Two parallel arms raise the camera of a sewer crawler, 300 arms a year, in dirty water. Measured from the drive shaft's axis and the arm's inner face, the shaft offers a 9.02 mm square, its corners cut off by the shaft's 11.96 mm round, that reaches 7.1 mm in and ends under a washer 20 mm across and 3.2 mm thick; 160 mm away a pivot pin runs in a flanged bush (10 mm outside, 4.5 mm long, flange on the inner side) and has a 14 mm head from 5.4 to 9.9 mm, and a cross brace has M4 threads at 69 and 85 mm. One arm may have to take the full 18 N m at which the drive slips, a moving link passes 12 mm out, and the body lies 28 mm below the shaft. With the lift at its lowest, a 12 mm boss on the camera's carrier lies in the arm's plane, 34 mm from the pivot toward the shaft and 21.1 mm above the arm's middle line.

The arm has to be stiff, hold a square without slack and hide its fasteners from the passing link. It is milled from 10 mm 6061-T6 and anodised, which leaves 2 mm to the link.

The outline tapers from a 24 mm radius at the shaft, where bending is greatest, to 11 mm at the pivot. The foot clears the body by 4 mm, and the taper clears the carrier's boss by 1.3 mm.

The square hole is broached, as a milling cutter can't leave its sharp corners. It is 9.00 mm, a light press on the shaft, so the arm has no play. Seven millimetres of metal remain under the washer's recess. The washer stands 0.3 mm out of the arm, and the link passes it with 1.7 mm to spare. The shaft's cut corners leave flats √(11.96² − 9.02²) = 7.85 mm wide. With all 18 N m on one arm, the peak pressure is about 3 × 18,000 / (7.85² × 7) = 125 MPa, well below yield.

At the tip, a 15 mm recess takes the pin's head and leaves 5 mm for the bush. The brace screws are countersunk. The outer edge has a 2 mm radius.

The model, in build123d:

```python
"""Lift arm."""

import math
from build123d import *

CUT = Mode.SUBTRACT
LINK_L = 160
ARM_T = 10
ARM_FOOT_R = 24
ARM_TIP_R = 11
LINK_T = 5
BRACE_SCREWS = (69, 85)  # along the arm
LIFT_SQUARE = 9
ARM_WASHER_T = 3
METRIC = {2: (0.4, 2.4, 4.3, 3.8, 1.5), 2.5: (0.45, 2.9, 5, 4.5, 2), 3: (0.5, 3.4, 6, 5.5, 2.5), 4: (0.7, 4.5, 7.5, 7, 3), 5: (0.8, 5.5, 9.5, 8.5, 4), 8: (1.25, 8.4, 15, 13, 6)}
SUNK = 0.1
Z = Vector(0, 0, 1)


def outline(corners):
    """A face through corners (x, y) or (x, y, break): a positive break is a chamfer, a negative one a radius."""
    points, edges, ends = [Vector(*c[:2]) for c in corners], [], []
    for k, corner in enumerate(corners):
        here, size = points[k], corner[2] if len(corner) > 2 else 0
        back, on = (points[k - 1] - here).normalized(), (points[(k + 1) % len(points)] - here).normalized()
        half = math.radians(back.get_angle(on)) / 2
        leg = size if size >= 0 else -size / math.tan(half)
        ends.append((here + back * leg, here + on * leg))
        if size > 0:
            edges.append(Edge.make_line(*ends[-1]))
        if size < 0:
            edges.append(Edge.make_three_point_arc(ends[-1][0], here + (back + on).normalized() * -size * (1 / math.sin(half) - 1), ends[-1][1]))
    edges += [Edge.make_line(a[1], b[0]) for a, b in zip(ends, ends[1:] + ends[:1]) if (a[1] - b[0]).length > 1e-6]
    return Face(Wire(edges))


def belt(circles, grow=0):
    """The face inside a belt drawn anticlockwise round circles (x, y, r); it passes outside those with a negative r."""
    circles = [(Vector(x, y), r + grow) for x, y, r in circles]
    way = lambda a: Vector(math.cos(a), math.sin(a))
    normals = [math.atan2((q - p).Y, (q - p).X) - math.acos((r - s) / (q - p).length) for (p, r), (q, s) in zip(circles, circles[1:] + circles[:1])]
    edges = []
    for k, (centre, r) in enumerate(circles):
        a, b, (following, s) = normals[k - 1], normals[k], circles[(k + 1) % len(circles)]
        wrap = (b - a) % math.tau - (math.tau if r < 0 else 0)
        edges.append(Edge.make_three_point_arc(centre + way(a) * r, centre + way(a + wrap / 2) * r, centre + way(b) * r))
        edges.append(Edge.make_line(centre + way(b) * r, following + way(b) * s))
    return Face(Wire(edges))


def section(profile):
    """The half section of a round piece on z, from corners (diameter, z) or (diameter, z, break)."""
    return Plane.XZ * outline([(d / 2, *rest) for d, *rest in profile])


def bore(*steps, lead=0.4):
    """A stepped hole into the face z = 0, from (diameter, depth) pairs, with a lead-in."""
    profile, top = [(0, 0), (steps[0][0] + 2 * lead, 0)] if lead else [(0, 0)], lead
    for d, depth in steps:
        profile, top = profile + [(d, -top), (d, -depth)], depth
    return Solid.revolve(section(profile + [(0, -top)]), 360, Axis.Z)


def plain(d, depth):
    return bore((d, depth), lead=0)


def countersunk(d, depth):
    top, hole = 2.24 * d + 2 * SUNK, METRIC[d][1]
    return Solid.revolve(section([(0, 0), (top, 0), (hole, (hole - top) / 2), (hole, -depth), (0, -depth)]), 360, Axis.Z)


def drill(tool, places):
    """Takes the tool's shape out of the part that is being built, at each place."""
    add([place * tool for place in places], mode=CUT)


with BuildPart() as arm:
    extrude(belt([(0, 0, ARM_FOOT_R), (LINK_L, 0, ARM_TIP_R)]), ARM_T, dir=Z)
    fillet(arm.faces().sort_by(Axis.Z)[-1].edges(), 2)
    drill(plain(20.4, ARM_WASHER_T), [Pos(0, 0, ARM_T)])
    Box(LIFT_SQUARE, LIFT_SQUARE, 2 * ARM_T, mode=CUT)
    drill(bore((15, ARM_T - LINK_T), (10, ARM_T), lead=0), [Pos(LINK_L, 0, ARM_T)])
    drill(countersunk(4, ARM_T), [Pos(x, 0, ARM_T) for x in BRACE_SCREWS])

result = arm.part
```
